A food cup and its tilting servo are weighed by a bar-shaped load cell. The servo's bracket is screwed on top of the cell's free end, but it is longer than that end and would touch the bar's weakened middle. Something has to go between. 50 a year.

- The cell is 12.7 mm wide. Two M4 threads in its top lie 15 mm apart, the outer one 5 mm from the end.
- The weakened zone begins 10.5 mm beyond the inner thread. Nothing may touch the cell there, or it reads wrong.
- The bracket is 2 mm sheet and reaches 24.5 mm beyond the inner thread.
- The screws are M4 × 12 and need at least 6 mm of thread in the cell.
- The load is about 6 N, with the cup 75 mm to one side. The joint must not creep.
- Splashes of food and water.

A flat shim does this, so long as it is hard and ends in the right place. It is cut by laser from 2 mm stainless 304 and tumbled. A plastic one could creep under the screws and shift the scale's zero.

It is 25 mm long: 5 mm beyond each hole. One end is flush with the cell's end; the other stops 5.5 mm short of the weakened zone. Over that zone the bracket now floats 2 mm clear.

The thickness also suits the screws. Of their 12 mm, 2 mm pass the bracket and 2 mm the shim, which leaves 8 mm of thread in the cell against the 6 mm needed.

The cup hangs to one side and tries to roll the bracket over, so the shim uses the cell's full 12.7 mm width. Its 4.5 mm holes clear the M4 screws, and 2 mm corner radii take off the sharp points.

The model, in CadQuery:

```python
"""Cell spacer. Keeps the servo's bracket clear of the load cell's waist."""

import cadquery as cq

TRAY_T = 2
CELL_BAR = 12.7
CELL_HOLES = (-17.5, -2.5, 37.5, 52.5)

left, right = CELL_HOLES[0] - 5, CELL_HOLES[1] + 5

spacer = (
    cq.Workplane("XY")
    .center((left + right) / 2, 0)
    .rect(right - left, CELL_BAR)
    .extrude(TRAY_T)
    .edges("|Z")
    .fillet(2)
)
holes = (
    cq.Workplane("XY")
    .pushPoints([(x, 0) for x in CELL_HOLES[:2]])
    .circle(4.5 / 2)
    .extrude(TRAY_T)
)

result = spacer.cut(holes)
```
